- Core of a shovel's T-grip. One arm also plugs into the blade's socket to make a hoe.
- Datum: where shaft and arm axes meet. Both arms stand at 100° to the shaft.
- Shaft tube: dished oval bore, 29.3 x 19.3 mm, starting about 21 mm out on its centreline, with a 4.1 mm cross hole at 32 mm.
- Socket: bore 36.2 x 26.0 mm, mouth at 10 mm, catch hole at 53 mm on the side away from the shaft. A V spring with an 8 mm button works inside this arm.
- The other arm carries a hand sleeve from 14 mm: bore 32.2 x 22.2 mm, 3.3 mm hole at 34 mm in one long side.
- The hoe arm ends at 85 mm under a snap cap, whose 4.7 mm barb sits at 69 mm.
- Hoe load: 59 N m where the shaft joins. Pull: 1,000 N.
- -30 °C, wet; 20,000 a year.

Three joints at fixed angles in one piece suit a casting. Glass-filled nylon would be lighter, but I estimate a peak of about 110 MPa at the stem's root, still to be tested, and wet nylon has no margin there. Die-cast A380 yields at about 160 MPa.

The die parts in the plane of the T. The stem's two long sides, which face along the arms, are dished 2 mm deep and would lock in plain halves, so the die needs a slide for each, drawn parallel to the hoe arm. The stem is 29.0 x 19.0 mm, leaving 0.15 mm a side for epoxy, and runs to 82 mm. Pockets from both faces leave a 2 mm web. A 1 mm fillet and scalloped corners ease its root.

The hoe arm is 35.6 x 25.4 mm, for 0.3 mm of play a side. It is hollow for the lock, with 1° of draft. A collar 1.8 mm proud stops on the socket's mouth. The sleeve's spigot ends at 42 mm and is cored from one face only, so the other keeps a 2 mm wall for a rivet. Each side of the centre has a sunk eye.

CAD program (CadQuery, mm):

```python
"""Grip body."""

import math
import cadquery as cq

SKIN = OVAL_L, OVAL_W, _ = 35.6, 25.4, 9.6
BORE = _, BORE_W, _ = 32.2, 22.2, 9  # of the hand sleeve, and of the outer tube that telescopes over the shaft tube; their wall is 1.6 in the dishes, 1.7 at the ends and 2 in the corners
DISH, LOBE_Y = 2, 7
PLAY, INNER_WALL = 0.25, 1.2  # a side, between tubes that are cold drawn to +-0.1 on each size
INNER_BORE = PLAY + INNER_WALL  # depth under the outer tube's bore
BOND = 0.15  # epoxy round the grip's stem and spigot
INNER_FROM = 12
OUTER_TO = 559
STEM_RIVET_AT = 32
BLADE_LOCK_AT = 521
LOCK_HOLE = 8.5
SOCKET_FROM = 10
SOCKET_L = 88
ARM_LEAN, ARM_END = 10, 85
SLEEVE_FROM = 14
SLEEVE_RIVET_AT, SPIGOT_TO, SPIGOT_POCKET_W, SPIGOT_POCKETS = 34, 42, 25, [(14.4, 26.5), (28.5, 40)]
SLANT, SLANT_X, SLANT_R = 42, -1, 8  # cut of the arms' ends
COLLAR = 1.8  # seats on the socket's mouth
COPE_AT = 19.7
COPE_R = 24
NECK_ROWS = [(23, 31.8, -11.2, 11.2), (18, 31.9, -11.8, 11.6), (14, 31.8, -13, 13), (10, 27.4, -14, 14.8), (7, 20, -13, 14)]  # from the centre, width, bottom, top
STEM_TO, LEAD_IN, LEAD_L = 82, 1.2, 8
SCALLOP_AT, SCALLOP_R, SCALLOP_DEPTH = 23, 5, 1.3  # eases the stem's corners into its root
STEM_POCKETS = [(16.2, 28.5, 7), (35.5, 48, 10), (50, 63.5, 11.5), (65.5, 79, 10.5)]  # from, to, height
EYE_AT, EYE_W, EYE_L, EYE_R = 6, 12, 14, 4
EYE_FLOOR, EYE_WALL = 8.3, 1.6
ARM_BORE, ARM_THICK_TO = (28.2, 21.3, 8.8), 61  # at its button the hoe arm seats the same spring as the shaft tube
BODY_WALL, CAST_R, CORE_DRAFT, POCKET_DRAFT = 2, 1, 1, 2.5
NOSE_L = 7
CAP_SKIRT = 20
CAP_BARB_AT = 16
BARB_HOLE = 5
RIVET_HOLE = 4.1
BLIND_HOLE = 3.3
SOCKET_LOCK_AT = SOCKET_L - (OUTER_TO + NOSE_L - BLADE_LOCK_AT)  # from the mouth; the shaft's free end, 45 past its own button, bottoms in the same socket, so one hole catches either
HOE_LOCK_AT = SOCKET_FROM + SOCKET_LOCK_AT


def sin(degrees):
    return math.sin(math.radians(degrees))


def cos(degrees):
    return math.cos(math.radians(degrees))


def tan(degrees):
    return math.tan(math.radians(degrees))


SHAFT = cq.Plane((0, 0, 0), (1, 0, 0), (0, -1, 0))
TOP_ARM = cq.Plane((0, 0, 0), (0, cos(ARM_LEAN), -sin(ARM_LEAN)), (0, sin(ARM_LEAN), cos(ARM_LEAN)))
HOE_ARM = cq.Plane((0, 0, 0), (0, cos(ARM_LEAN), sin(ARM_LEAN)), (0, sin(ARM_LEAN), -cos(ARM_LEAN)))
STEM_END = cq.Plane((0, -STEM_TO, 0), (1, 0, 0), -HOE_ARM.xDir)  # leans like the hoe arm


def oval(frame, at, sizes, depth=0.0, dish=DISH):
    """The section that lies depth inside an oval; a negative dish crowns the long sides."""
    length, width, lobe = sizes
    r, bulge = width / 2 - LOBE_Y - depth, (length - width) / 2 + LOBE_Y - lobe
    end = 2 * math.degrees(math.atan(bulge / LOBE_Y))
    side = 90 + 2 * math.degrees(math.atan(dish / lobe))
    (ax, ay), (bx, by), (cx, cy) = [(lobe + r * cos(t), LOBE_Y + r * sin(t)) for t in (end, (end + side) / 2, side)]
    tip, top = length / 2 - depth, LOBE_Y + r - dish
    return (
        cq.Workplane(frame)
        .workplane(offset=at)
        .moveTo(ax, -ay)
        .threePointArc((tip, 0), (ax, ay))
        .threePointArc((bx, by), (cx, cy))
        .threePointArc((0, top), (-cx, cy))
        .threePointArc((-bx, by), (-ax, ay))
        .threePointArc((-tip, 0), (-ax, -ay))
        .threePointArc((-bx, -by), (-cx, -cy))
        .threePointArc((0, -top), (cx, -cy))
        .threePointArc((bx, -by), (ax, -ay))
        .close()
    )


def loft(sections, ruled=False):
    return cq.Workplane(obj=cq.Solid.makeLoft([section.val() for section in sections], ruled))


def placed(frame, body):
    return cq.Workplane(obj=body.val().moved(cq.Location(frame)))


def past(frame, at=0.0):
    """All that lies past a plane across a frame's axis."""
    return cq.Workplane(frame).workplane(offset=at).rect(4 * ARM_END, 4 * ARM_END).extrude(4 * ARM_END)


def cross_hole(arm, d, z, toward):
    """A drill's path from a tube's axis out through one wall."""
    return cq.Solid.makeCylinder(d / 2, OVAL_L, cq.Vector(0, 0, z), cq.Vector(toward)).moved(cq.Location(arm))


STEM_RIVET_HOLES = [(RIVET_HOLE, STEM_RIVET_AT, (side, 0, 0)) for side in (1, -1)]
CAP_HOLE = (BARB_HOLE, ARM_END - CAP_BARB_AT, (1, 0, 0))
SLEEVE_RIVET_HOLE = (BLIND_HOLE, SLEEVE_RIVET_AT, (0, 1, 0))
BODY_HOLES = [(TOP_ARM, SLEEVE_RIVET_HOLE), (HOE_ARM, CAP_HOLE), (HOE_ARM, (LOCK_HOLE, HOE_LOCK_AT, (1, 0, 0))), *[(SHAFT, hole) for hole in STEM_RIVET_HOLES]]


def cope():
    """The round along the hoe arm on which the neck ends."""
    return cq.Workplane(HOE_ARM).workplane(offset=-2 * ARM_END).center(COPE_R - COPE_AT, 0).circle(COPE_R).extrude(4 * ARM_END)


def beyond_slant(reach=30):
    """All that lies past an arm's slanted end."""
    x, z = SLANT_X, ARM_END
    low = (-reach, z - (reach + x) * tan(SLANT))
    t = SLANT_R * tan(SLANT / 2)  # from the corner to the ends of its round
    return (
        cq.Workplane("XZ")
        .moveTo(*low)
        .lineTo(x - t * cos(SLANT), z - t * sin(SLANT))
        .tangentArcPoint((x + t, z), relative=False)
        .lineTo(reach, z)
        .lineTo(reach, ARM_END + reach)
        .lineTo(-reach, ARM_END + reach)
        .close()
        .extrude(reach, both=True)
    )


def hoe_hollow():
    """The room in the hoe arm: the cap's seat, a slope, and the lock's bore, which runs on between the eyes into the grip's centre"""
    rows = [(ARM_BORE, HOE_LOCK_AT, z) for z in (-SLEEVE_FROM - 4, ARM_THICK_TO)] + [(BORE, ARM_END - CAP_SKIRT / 3, z) for z in (ARM_END - CAP_SKIRT - 0.5, ARM_END)]
    room = loft([oval(cq.Plane.XY(), z, sizes, (at - z) * tan(CORE_DRAFT)) for sizes, at, z in rows], ruled=True)
    y = OVAL_W / 2 + EYE_FLOOR - EYE_WALL
    walls = (  # the walls round the eyes
        cq.Sketch()
        .push([(0, y), (0, -y)])
        .rect(EYE_W + 2 * EYE_WALL, OVAL_W)
        .reset()
        .vertices()
        .fillet(EYE_WALL)
    )
    walls_from = cq.Plane((0, 0, EYE_AT + EYE_L / 2 + EYE_WALL), (1, 0, 0), (0, 0, -1))
    room = room.cut(cq.Workplane(walls_from).placeSketch(walls).extrude(OVAL_L + 5, taper=-CORE_DRAFT))
    under_neck = cq.Plane((0, -NECK_ROWS[2][0], NECK_ROWS[2][3] - 1.5 * BODY_WALL), (1, 0, 0), (0, -sin(35), cos(35)))
    return placed(HOE_ARM, room).cut(past(TOP_ARM, SLEEVE_FROM - BODY_WALL)).cut(past(under_neck))


def pocket(floor, length, width, r=2):
    """A cored pocket that opens from its floor."""
    outline = cq.Sketch().rect(length, width).vertices().fillet(r)
    core = cq.Workplane("XY").placeSketch(outline).extrude(OVAL_W, taper=-POCKET_DRAFT).faces("<Z").edges().fillet(CAST_R)
    return placed(floor, core)


def spigot_pockets():
    """The spigot is cored from one side, so that the other takes the rivet"""
    floor = TOP_ARM.yDir * (BORE_W / 2 - DISH - BOND - BODY_WALL)
    return [pocket(cq.Plane(floor + TOP_ARM.zDir * ((start + end) / 2), TOP_ARM.zDir, -TOP_ARM.yDir), end - start - 1, SPIGOT_POCKET_W) for start, end in SPIGOT_POCKETS]


def roofed_end(frame, across, at):
    """All that lies past an end face that is drafted both ways from the parting."""
    low = at - OVAL_L * tan(POCKET_DRAFT)
    roof = cq.Workplane(across).polyline([(0, at), (OVAL_L, low), (OVAL_L, at + 5), (-OVAL_L, at + 5), (-OVAL_L, low)]).close()
    return placed(frame, roof.extrude(OVAL_L, both=True))


def grip_outside():
    neck = oval(cq.Plane.XY(), 0, BORE, PLAY, -0.3).val()
    size = neck.BoundingBox()
    necks = []
    for at, w, low, high in NECK_ROWS:
        stretch = cq.Matrix([[w / size.xlen, 0, 0, 0], [0, (high - low) / size.ylen, 0, 0], [0, 0, 1, 0]])
        necks.append(neck.transformGeometry(stretch).moved(cq.Location(SHAFT) * cq.Location((0, (low + high) / 2, at))))
    stem, lead = INNER_BORE + BOND, STEM_TO + 3 - LEAD_L

    body = cq.Workplane(obj=cq.Solid.makeLoft(necks)).intersect(cope()).cut(past(HOE_ARM, SOCKET_FROM - CAST_R / 2))
    body = body.union(oval(SHAFT, INNER_FROM + 1, BORE, stem).extrude(lead - INNER_FROM - 1))  # the stem fills the tube's corners
    root = body.faces().filter(lambda face: face.innerWires()).val().innerWires()[0]
    body = body.newObject(root.Edges()).fillet(CAST_R)
    body = body.union(loft([oval(SHAFT, lead, BORE, stem), oval(SHAFT, lead + LEAD_L, BORE, stem + LEAD_IN)]))

    corner = BORE_W / 2 - stem
    scallops = [(-SCALLOP_AT - side * corner * tan(ARM_LEAN), side * (corner - SCALLOP_DEPTH + SCALLOP_R)) for side in (1, -1)]
    body = body.cut(cq.Workplane("YZ").pushPoints(scallops).circle(SCALLOP_R).extrude(OVAL_L / 2, both=True))

    middle = cq.Plane((0, 0.5, 0), (0, 1, 0), (0, 0, 1))
    hoe_arm_up = cq.Plane((0, 0, 0), HOE_ARM.xDir, -HOE_ARM.zDir)
    body = (
        body.union(loft([oval(TOP_ARM, SLEEVE_FROM, SKIN), oval(middle, 0, SKIN, -0.3), oval(hoe_arm_up, -SOCKET_FROM, SKIN, -COLLAR)]))
        .union(oval(HOE_ARM, SOCKET_FROM, SKIN).extrude(ARM_END - SOCKET_FROM))
        .union(oval(TOP_ARM, SLEEVE_FROM, BORE, BOND).extrude(SPIGOT_TO - SLEEVE_FROM))
        .cut(placed(HOE_ARM, beyond_slant()))
        .cut(roofed_end(TOP_ARM, "YZ", SPIGOT_TO))
        .cut(roofed_end(STEM_END, "XZ", 0))
    )
    for core in spigot_pockets():
        body = body.cut(core)
    for side in (1, -1):
        for start, end, height in STEM_POCKETS:
            floor = cq.Plane((side * BODY_WALL / 2, -(start + end) / 2, 0), (0, 1, 0), (side, 0, 0))
            body = body.cut(pocket(floor, end - start - 1, height))
        eye_floor = cq.Plane(HOE_ARM.zDir * EYE_AT + cq.Vector(side * EYE_FLOOR, 0, 0), HOE_ARM.xDir, (side, 0, 0))
        body = body.cut(pocket(eye_floor, EYE_W, EYE_L, EYE_R))
    return body


body = grip_outside().cut(hoe_hollow())
for arm, hole in BODY_HOLES:
    body = body.cut(cross_hole(arm, *hole))

result = body
```
